This cover closes a robot vacuum's suction fan from above and lets air in at its eye. With the robot's lid off, the eye lies open to fingers, so the 52 mm impeller, at 9,000 rpm, must be guarded. 100,000 a year.

Datum: fan axis at ground level, z up, mm.

- Casing rim at z 41, inside wall a spiral: radius 29.8 about (1.3,1.3), from x −13 at the rear round to +x, then a quarter turn each of 32.4 about (−1.3,1.3) and 35 about (−1.3,−1.3); from there a duct between x −36.3 and −13 runs to −y. The casing's wall is 1.5 thick; its edge between spiral and duct, at x −13, is rounded 2.2.
- Screw ears, 9.2 across, for 2.6 mm screws, at (35.8,3), (10,−32.5), (−41.6,1), (−41.6,−26).
- Blades' tops: z 44.6 out to radius 18.5, falling to 40.2 at radius 26.
- Deck above: underside z 49.2, hole 27 across; the joint must be sealed with soft foam.
- To the rear, ribs start at radius 104 about (0,64).

Two neighbours set the shape: blades that stand above the casing's rim, and a deck above them. A flat 1.5 mm plate covers the spiral and rises in a cone to z 47.2, about 1.1 mm clear of the blades all the way. Kept close, they lose less air over their tops. The 2 mm left under the deck takes a 3 mm foam ring, on a flat rim round the eye.

The eye is 27 mm across, like the deck's hole. A disc 9 mm across in the middle, a ring between radius 8.4 and 9.6 and seven curved spokes, 1.2 mm wide, divide it into openings 3.9 mm across radially. That keeps fingers off the impeller: the blades run 2.6 mm below the guard's top, where ISO 13857 allows slots of 4 mm at most; wider ones need 10 mm or more. A 7 mm disc, with the ring between radius 7.8 and 9, would leave openings of up to 4.5 mm, 0.5 mm too wide.

A lip 1.2 mm deep enters the casing with 0.2 mm of play; it centres the cover and closes the seam. The duct's roof ends at radius 103, just short of the ribs. It is an ABS injection moulding whose two mould halves meet in the eye's openings, so the guard costs no slide.

CAD program (build123d, mm):

```python
"""Fan cover."""

from math import cos, radians, sin, sqrt, tan
from build123d import *

RADIUS = 110
HEIGHT = 58  # the robot's, on its wheels
THIN = 1.5  # inner housings
DRAFT = 1
CORE_DRAFT = 0.6  # ribs, bosses and bores
PLAY = 0.2  # between mouldings
CLEAR = 2.9
EAR_D = 9.2
FAN = (0, -64)
SPIRAL_R, SPIRAL_STEP, TONGUE_X = 29.8, 2.6, -13
OUTLET_R = 103
FAN_LOW, FAN_SPLIT, EYE_TOP = 28.5, 41, 47.2
EYE_D, CONE_R, SPOKES = 27, (27, 19), 7
FAN_EARS = [(35.8, 3), (10, -32.5), (-41.6, 1), (-41.6, -26)]
LOW = (Align.CENTER, Align.CENTER, Align.MIN)


def polar(r, angle):
    return r * cos(radians(angle)), r * sin(radians(angle))


def prism(outline, start, end, mode=Mode.ADD, draft=DRAFT):
    """Extrudes an outline from one height to another, narrowing by its draft."""
    faces = [face if face.normal_at().Z > 0 else -face for face in outline.faces()]
    solids = [extrude(face, abs(end - start), taper=draft, mode=Mode.PRIVATE).solid() for face in faces]
    add([Pos(0, 0, start) * (solid if end > start else solid.mirror(Plane.XY)) for solid in solids], mode=mode)


def pegs(points, d, start, end, mode=Mode.ADD, draft=CORE_DRAFT):
    """Round bosses or holes, d across at the start and narrowing toward the end."""
    radii = d / 2, d / 2 - abs(end - start) * tan(radians(draft))
    with Locations(*[(x, y, min(start, end)) for x, y in points]):
        if draft:
            Cone(*(radii if end > start else radii[::-1]), abs(end - start), align=LOW, mode=mode)
        else:
            Cylinder(d / 2, abs(end - start), align=LOW, mode=mode)


def holes(points, d, start, end):
    pegs(points, d, start, end, Mode.SUBTRACT, 0)


def turned(section, points=((0, 0),), mode=Mode.ADD):
    """Revolves a section of (radius, height) corners about upright axes."""
    with BuildSketch(Plane.XZ) as sketch:
        Polygon(*section, align=None)
    solid = revolve(sketch.sketch, Axis.Z, mode=Mode.PRIVATE)
    with Locations(*points):
        add(solid, mode=mode)


def spiral_outline(grow=0.0):
    """Three arcs of rising radius from the tongue, and the duct that runs on to the rear."""
    step, r, far = SPIRAL_STEP / 2, SPIRAL_R + grow, -RADIUS - FAN[1] - grow
    tongue = (TONGUE_X + grow, step - sqrt(r ** 2 - (TONGUE_X + grow - step) ** 2))
    with BuildSketch() as sketch:
        with BuildLine():
            ThreePointArc(tongue, (step, step - r), (step + r, step))
            CenterArc((-step, step), r + SPIRAL_STEP, 0, 90)
            last = CenterArc((-step, -step), r + 2 * SPIRAL_STEP, 90, 90)
            Polyline(last @ 1, ((last @ 1).X, far), (tongue[0], far), tongue)
        make_face()
        fillet(sketch.vertices().sort_by_distance((*tongue, 0))[0], 2.2 - grow)
    return sketch.sketch


def trim_outlet():
    """The duct ends just short of the ribs to the rear."""
    pegs([(0, -FAN[1])], 2 * OUTLET_R, HEIGHT, FAN_LOW, Mode.INTERSECT, CORE_DRAFT)


def eye_section(drop=0.0):
    """The raised cone round the fan's eye, or a face that much below it."""
    ease = 0.2 * drop
    return [(0, FAN_LOW), (CONE_R[0] - ease, FAN_LOW), (CONE_R[0] - ease, FAN_SPLIT + THIN - drop), (CONE_R[1] - ease, EYE_TOP - drop), (0, EYE_TOP - drop)]


cut = Mode.SUBTRACT
with BuildPart() as cover:
    turned(eye_section())
    holes([(0, 0)], 3 * CONE_R[0], FAN_LOW, FAN_SPLIT)
    prism(spiral_outline(THIN), FAN_SPLIT, FAN_SPLIT + THIN, draft=0)
    pegs(FAN_EARS, EAR_D, FAN_SPLIT, FAN_SPLIT + THIN, draft=0)
    with BuildPart():  # lip inside the spiral wall
        prism(spiral_outline(-PLAY), FAN_SPLIT, FAN_SPLIT - 1.2, draft=0)
        prism(spiral_outline(-PLAY - 1), FAN_SPLIT, FAN_SPLIT - 1.2, cut, 0)
    trim_outlet()
    turned(eye_section(THIN), mode=cut)
    with BuildSketch(Plane.XY.offset(EYE_TOP)):  # finger guard of curved spokes; so near the blades its openings may be 4 wide at most
        Circle(EYE_D / 2)
        Circle(4.5, mode=cut)
        Circle(9.6, mode=Mode.SUBTRACT)
        Circle(8.4)
        Circle(4.5, mode=cut)
        with PolarLocations(0, SPOKES):
            SlotArc(Edge.make_three_point_arc(polar(3, 0), polar(9, 28), polar(EYE_D / 2 + 1, 38)), 1.2, mode=cut)
    extrude(amount=-THIN, mode=cut)
    holes(FAN_EARS, CLEAR, FAN_SPLIT, EYE_TOP)

result = cover.part
```
